A bright silver band runs from a toy robot's face round its left cheek to the ear. In plan (x to the robot's left, y rearward) its outer face follows (45.9, 4), (44.6, -18), (38.2, -18.7), with a 4.5 mm corner, and leans back 5.4° with height. It lies in a channel of the front shell, centred on z = 93, whose floor is 1 mm inside that face. A round ear, cemented on later, covers the band behind about y = -11 and lies 0.08 mm over it at its rim. The channel is 9.2 mm high at y = 4 and widens forward by 0.6° a side. At its rear end the 1.6 mm shell wall has a notch from y = 2.55 to the seam at y = 4, and from z = 89.9 to 96.1; the rear shell closes it. Fingernails will pick at the band. 100,000 are needed each year.

Fingernails decide the fastening. The ear already holds the rear end down, so cement in the channel can do the rest. A tab at the rear, 6 mm high and 1.3 mm thick, reaches 1.6 mm inward through the notch. Once the rear shell is on, the band cannot slide along its channel.

The band itself is 1 mm thick, which brings its outer face to the given line. It is 0.1 mm clear of the channel above and below, which leaves room for paint and cement. It stops 0.12 mm short of the seam so that it never holds the shells apart.

ABS moulds well at this thickness and takes both spray paint and solvent cement. I paint it silver after moulding, because metallic pigment in the plastic shows flow lines. The upper and lower edges keep the channel's 0.6° draft, so the gap stays even along the whole band.

The part in CadQuery (millimetres):

```python
"""Left strip."""

import math
import cadquery as cq

SEAM = 4
WALL = 1.6
DRAFT = 0.6
FACE_TILT = 5.4
STRIP_Z, STRIP_H, STRIP_T, STRIP_R, STRIP_HOOK, STRIP_PLAY = 93, 9.4, 1, 4.5, 1.4, 0.12
STRIP_LINE = [(45.9, SEAM), (44.6, -18), (38.2, -18.7)]  # its outer face, from the seam round the corner to the lens


def tan(degrees):
    return math.tan(math.radians(degrees))


def block(x0, x1, y0, y1, z0, z1):
    return cq.Workplane("XY", origin=(x0, y0, z0)).box(x1 - x0, y1 - y0, z1 - z0, centered=False)


def beyond_strip(depth, high):
    """All that lies outside the left strip's face, moved in by depth; the band widens forward for draft."""
    (x0, y0), (x1, y1), (x2, y2) = STRIP_LINE
    lean, slope = cq.Vector(0, tan(FACE_TILT), 1), (x0 - x1) / (y0 - y1)
    corner = (x1 - depth, y1 + depth, 0)
    points = [
        (x0 - depth + 4 * slope, y0 + 4, 0),
        corner,
        (x2 - 2, y2 + depth - 0.2, 0),
        (x2 - 2, -30, 0),
        (55, -30, 0),
        (55, y0 + 4, 0),
    ]
    plan = cq.Face.makeFromWires(cq.Wire.makePolygon([cq.Vector(*p) for p in points], close=True))
    bend = cq.Workplane(obj=plan).vertices(cq.selectors.NearestToPointSelector(corner)).vals()
    plan = plan.fillet2D(STRIP_R - depth, bend)
    prism = cq.Solid.extrudeLinear(plan.translate(cq.Vector(0, 0, STRIP_Z) - lean * 15), lean * 30)
    band = (
        cq.Workplane("ZX", origin=(45, -28, STRIP_Z))
        .rect(high + 0.4, 30)
        .extrude(SEAM + 2 + 28, taper=DRAFT)
    )
    return cq.Workplane(obj=prism).intersect(band)


def strip_wall_x(y):
    """The inner face of the front shell behind the strip."""
    (x0, y0), (x1, y1), _ = STRIP_LINE
    return x0 - STRIP_T - WALL + (y - y0) * (x0 - x1) / (y0 - y1)


strip = (
    beyond_strip(STRIP_T, STRIP_H - 0.1)
    .cut(beyond_strip(0, STRIP_H + 2))
    .intersect(block(STRIP_LINE[2][0], 50, -30, SEAM - STRIP_PLAY, 0, 130))
    .union(block(strip_wall_x(SEAM), STRIP_LINE[0][0] - 0.6, SEAM - STRIP_HOOK, SEAM - STRIP_PLAY, STRIP_Z - 3, STRIP_Z + 3))  # caught in the seam
)

result = strip
```
